- Plug contact for one current blade of an electricity meter, 20 A continuous.
- Blade: 19 mm wide, 2.4 thick. It may sit 0.5 mm off centre when home, and may arrive up to 1.5 mm off.
- The meter is pulled and refitted several times in its life; the grip must come back each time.
- Base: an M4 screw from behind, on the jaw's centre, pulls a copper tongue 6.6 mm wide down onto the floor between the contact faces. Current leaves through this tongue.
- Underneath lies a 0.5 mm steel spring that also presses on the jaw from both sides, about 17 mm up. The moulded seat round both is 12.5 mm wide.
- Closed outdoor box, warm in summer.
- Needed: 24,000 a year.

Grip and conductivity in one piece suggest a spring bronze, tinned for a lasting contact. The jaw is blanked from 0.8 mm phosphor bronze strip and formed on a multi-slide into a fork as wide as the blade. Its two leaves together have 30 mm², so 20 A is an easy load.

The leaves lean in to a throat 21 mm up, where they stand 0.8 mm apart. An off-centre blade pushes one leaf 1.3 mm aside. With an effective length of 20 mm, that gives 3 x 110,000 x 0.8 x 1.3/(2 x 20²) = 430 MPa. Yield is about 550, so the leaf springs back. A thicker leaf would have less margin.

Above the throat a shallow 12 degree flare keeps the push low. Steeper lips then open to 6.4 mm and catch a blade 1.5 mm off to either side. Inner bend radii are two thicknesses, so the hard strip doesn't crack. The floor has one 4.2 mm hole.

CAD program (build123d, mm):

```python
"""Current jaw."""

from collections import namedtuple
from math import cos, radians, sin, tan
from build123d import *

T, R = 1.5, 1.5  # defaults of strip(); the jaw passes its own, 0.8 and 1.6
JAW_W = 19
JAW_HOLE = 4.2
Leaf = namedtuple("Leaf", "t gap throat lean flare tip lip", defaults=[0])
JAW = Leaf(0.8, 0.8, 21, 13, 12, 4, 3)
LIP_ANGLE = 40
UP = (Align.CENTER, Align.CENTER, Align.MIN)
CUT = Mode.SUBTRACT


def toward(point, length, angle):
    return point[0] + length * cos(radians(angle)), point[1] + length * sin(radians(angle))


def both_sides(points):
    return [(-x, z) for x, z in points[::-1]] + points


def strip(points, width, t=T, r=R):
    """Sheet bent along a centre line in XZ, centred on y."""
    with BuildPart() as sheet:
        with BuildSketch(Plane.XZ):
            with BuildLine():
                FilletPolyline(*points, radius=r + t / 2)
            trace(line_width=t)
        extrude(amount=width / 2, both=True)
    return sheet.part


def pin(places, d, low, high, mode=CUT):
    with Locations([(x, y, low) for x, y in places]):
        Cylinder(d / 2, high - low, align=UP, mode=mode)


def leaf_line(leaf):
    """Root, throat, tip and lip of a leaf's centre line; its bends have a radius of two thicknesses."""
    t, gap, throat, lean, flare, tip, lip = leaf
    a, b = radians(lean), radians(flare)
    x = (gap + t) / 2 - 2.5 * t * (tan((a + b) / 2) * sin(a) + cos(a) - 1)
    end = toward((x, throat), tip, 90 - flare)
    return [(x + (throat - t / 2) * tan(a), t / 2), (x, throat), end] + ([toward(end, lip, 90 - LIP_ANGLE)] if lip else [])


def floor_width(leaf):
    return 2 * (leaf_line(leaf)[0][0] - 2.5 * leaf.t * tan(radians(45 + leaf.lean / 2)))


leaf = JAW
width = JAW_W
reach = 0
hole = JAW_HOLE

with BuildPart() as contact:
    add(strip(both_sides(leaf_line(leaf)), width, leaf.t, 2 * leaf.t))
    if reach:
        with BuildSketch():
            Rectangle(floor_width(leaf), reach, align=(Align.CENTER, Align.MIN))
            with Locations((0, width / 2 + 2)):
                RectangleRounded(width, reach - 2.5, 1, align=(Align.CENTER, Align.MIN))
        extrude(amount=leaf.t)
    pin([(0, reach)], hole, 0, leaf.t)

result = contact.part
```
